Datum: the seat's plane, with x and y from its origin.

- What it does: closes the elbow housing of a collaborative robot, over the place where two lengths of wiring plug together.
- Seat: a flat egg-shaped rim, from x = −104 to +86 and y = −89 to +88 mm, 15 mm wide.
- M4 threads at (77, −0.5), (38.5, 68.3), (−47.5, 68.3), (−95, −0.5), (−47.5, −69.3) and (38.5, −69.3).
- Outside: the housing is a flattened ball, and the surface must run on flush from the rim. Nothing may stand more than 70 mm over the seat.
- Inside: plugs and wire loops stand 35 mm high within 50 mm of the origin.
- Knocks from people, no load from the arm, dry hall. It is taken off for service.
- Yearly need: 600.

A double-curved shell that is seen, touched and opened for service is best moulded. ABS takes the knocks, and 3 mm is an even wall for this size.

The outside carries on the housing's flattened ball and rises about 61 mm over the seat. The inside follows it 3 mm deeper, which leaves more than the 35 mm that plugs and loops need near the middle. The seat cuts the ball well above its widest part, so the wall leans inward all round and the moulding draws straight off its core.

Six screws use the housing's threads, no more than 86 mm apart, and hold the long rim down between them. Each head lies in a pocket 9 mm wide with a 2 mm wall, and clamps a 3 mm floor with a 4.5 mm hole. The pockets widen outward for draft. No head reaches the surface that people touch.

The part in build123d (millimetres):

```python
"""Elbow cover."""

import math
from types import SimpleNamespace
from build123d import *

COVER_WALL = 3
ELBOW_ROWS = [(-116, 58, 71, -58, 58), (-96, 58, 73, -58, 60), (-72, 60, 74, -61, 66), (-50, 92, 75, -72, 84), (-27, 106, 87, -82, 93), (-2, 110, 90, -85, 95)]
ELBOW_DOME = (92, -4)


def facing(y, z, degrees):
    """A plane through (0, y, z) that looks so many degrees up from +y."""
    return Plane((0, y, z), (1, 0, 0), (0, math.cos(math.radians(degrees)), math.sin(math.radians(degrees))))


ELBOW_COVER_SEAT = facing(25, 18, 45)
ELBOW_COVER = SimpleNamespace(seat=ELBOW_COVER_SEAT, rim=(104, 86, -89, 88), screws=range(0, 360, 60))
COVER_SCREW, COVER_SCREW_INSET, COVER_POCKET, POCKET_WALL, MOULD_DRAFT = 4, 9, 4.5, 2, 1.5
POCKET_LIP = 1
POCKET_MOUTH = 7
LEAD_IN = 0.5
PITCH = {2: 0.4, 2.5: 0.45, 3: 0.5, 4: 0.7, 5: 0.8, 6: 1, 8: 1.25, 12: 1.75}
CLEARANCE = {2: 2.4, 2.5: 2.9, 3: 3.4, 4: 4.5, 5: 5.5, 6: 6.6, 8: 9}
UNDER = (Align.CENTER, Align.CENTER, Align.MAX)


def polar(radius, degrees):
    return radius * math.cos(math.radians(degrees)), radius * math.sin(math.radians(degrees))


def circle_of(radius, count, start=0.0):
    return [polar(radius, start + 360 * k / count) for k in range(count)]


def egg(back, front, y0, y1, plane=Plane.XY):
    """Two half ellipses that meet at x = 0."""
    points = [(c * (front if c > 0 else back), (y0 + y1) / 2 + s * (y1 - y0) / 2) for c, s in circle_of(1, 16, 180)]
    return Face(Wire(Edge.make_spline([plane.from_local_coords(p) for p in points], periodic=True, parameters=list(range(17)))))


def ovoid(rows, dome, wall=0.0, y=0.0):
    """The sections of a ball housing, or of the room inside its wall."""
    z, back, front, y0, y1 = rows[-1]
    eased = [[a + (b - a) * share for a, b in zip(p, q)] for p, q in zip(rows, rows[1:]) for share in (0.25, 0.75)]
    rows, sections = [rows[0], *eased, rows[-1]], []
    for before, row, after in zip([rows[0], *rows], rows[:-1], rows[1:]):
        inset = [wall * math.hypot(1, (after[i] - before[i]) / (after[0] - before[0])) for i in range(5)]
        sections.append(egg(row[1] - inset[1], row[2] - inset[2], y + row[3] + inset[3], y + row[4] - inset[4], Plane.XY.offset(row[0])))
    for degrees in range(0, 89, 8):
        c, s = polar(1, degrees)
        middle, half = y + (y0 + y1) / 2 + dome[1] * s**1.5, ((y1 - y0) / 2 - wall) * c
        sections.append(egg((back - wall) * c, (front - wall) * c, middle - half, middle + half, Plane.XY.offset(z + (dome[0] - wall) * s)))
    return sections


def spots(points, z=0.0, way=1, frame=Location()):
    """Places at height z that look along +z, or along -z."""
    return [frame * Pos(x, y, z) * Rot(0 if way > 0 else 180, 0, 0) for x, y in points]


def holes(kind, at, d, depth, through=False, pitch=None):
    """Like holes: "drill", "tap", "ream", "sink" (flat bottom), "face" (a pad milled off), "bore" (a milled seat with a lead-in) or "notch" (open toward its +x)."""
    return SimpleNamespace(kind=kind, at=at, d=d, depth=depth, through=through or kind == "drill", pitch=pitch or PITCH.get(d))


def drilled(hole):
    """Diameter and depth of the drill that goes before a tap or a reamer."""
    if hole.kind == "tap":
        return round(hole.d - hole.pitch, 2), hole.depth + (0 if hole.through else 3 * hole.pitch)
    return hole.d - 0.2, hole.depth + (0 if hole.through else 1)


def hole_shape(hole):
    with BuildPart(mode=Mode.PRIVATE) as shape:
        Cylinder(hole.d / 2, hole.depth, align=UNDER)
        if hole.kind in ("tap", "ream") and not hole.through:
            Cylinder(drilled(hole)[0] / 2, drilled(hole)[1], align=UNDER)
        if hole.kind == "bore":
            Cone(hole.d / 2, hole.d / 2 + LEAD_IN, LEAD_IN, align=UNDER)
        if hole.kind == "notch":
            Box(2 * hole.d, hole.d, hole.depth, align=(Align.MIN, Align.CENTER, Align.MAX))
    return shape.part


def cut_holes(groups):
    add([at * shape for hole, shape in zip(groups, map(hole_shape, groups)) for at in hole.at], mode=Mode.SUBTRACT)


def rim_screws(cover):
    back, front, y0, y1 = cover.rim
    ways = [polar(1, degrees) for degrees in cover.screws]
    return [(c * ((front if c > 0 else back) - COVER_SCREW_INSET), (y0 + y1) / 2 + s * ((y1 - y0) / 2 - COVER_SCREW_INSET)) for c, s in ways]


def screw_cups(points, radius, z):
    """Cones about the screws, from z up through the shell."""
    height = 90
    return [Solid.make_cone(radius, radius + height * math.tan(math.radians(MOULD_DRAFT / 2)), height, Plane((x, y, z))) for x, y in points]


def pocket_mouth(skin, screw):
    """Opens a screw's pocket outward, from the height at which its lip grows thin."""
    at = Pos(*screw) * Rot(0, 0, 90 * round(math.atan2(screw[1], screw[0]) / (math.pi / 2)))
    lip = (at * Pos(COVER_POCKET + POCKET_LIP, 0)).position
    land = max(COVER_WALL, *(round(p.Z) for p, _ in skin.find_intersection_points(Axis(lip, (0, 0, 1)))))
    with BuildPart(mode=Mode.PRIVATE) as gap:
        with BuildSketch(Plane(at).offset(land)):
            Rectangle(2 * COVER_POCKET, POCKET_MOUTH, align=(Align.MIN, Align.CENTER))
        extrude(amount=40, taper=-MOULD_DRAFT / 2)
    return gap.part


def moulding_outside(skin, screws, steep=False):
    mouths = [pocket_mouth(skin, screw) for screw in screws if steep]
    with BuildPart() as piece:
        add(skin)
        add(screw_cups(screws, COVER_POCKET, COVER_WALL) + mouths, mode=Mode.SUBTRACT)
        cut_holes([holes("drill", spots(screws, COVER_WALL), CLEARANCE[COVER_SCREW], COVER_WALL)])
    return piece.part


def moulding_room(inside, screws):
    with BuildPart() as room:
        add(inside)
        add(screw_cups(screws, COVER_POCKET + POCKET_WALL, -2), mode=Mode.SUBTRACT)
    return room.part


def dome_bodies(cover, skin, steep=False):
    """skin(wall) gives the body of which the cover is the part over its seat."""
    outer, inner = (cover.seat.to_local_coords(skin(wall)).split(Plane.XY.offset(z)) for wall, z in ((0, 0), (COVER_WALL, -1)))
    return moulding_outside(outer, rim_screws(cover), steep), moulding_room(inner, rim_screws(cover))


def elbow_cover_bodies():
    return dome_bodies(ELBOW_COVER, lambda wall: Solid.make_loft([f.outer_wire() for f in ovoid(ELBOW_ROWS, ELBOW_DOME, wall)]))


def moulding(outside, room):
    with BuildPart() as piece:
        add(outside)
        add(room, mode=Mode.SUBTRACT)
    return piece.part


result = moulding(*elbow_cover_bodies())
```
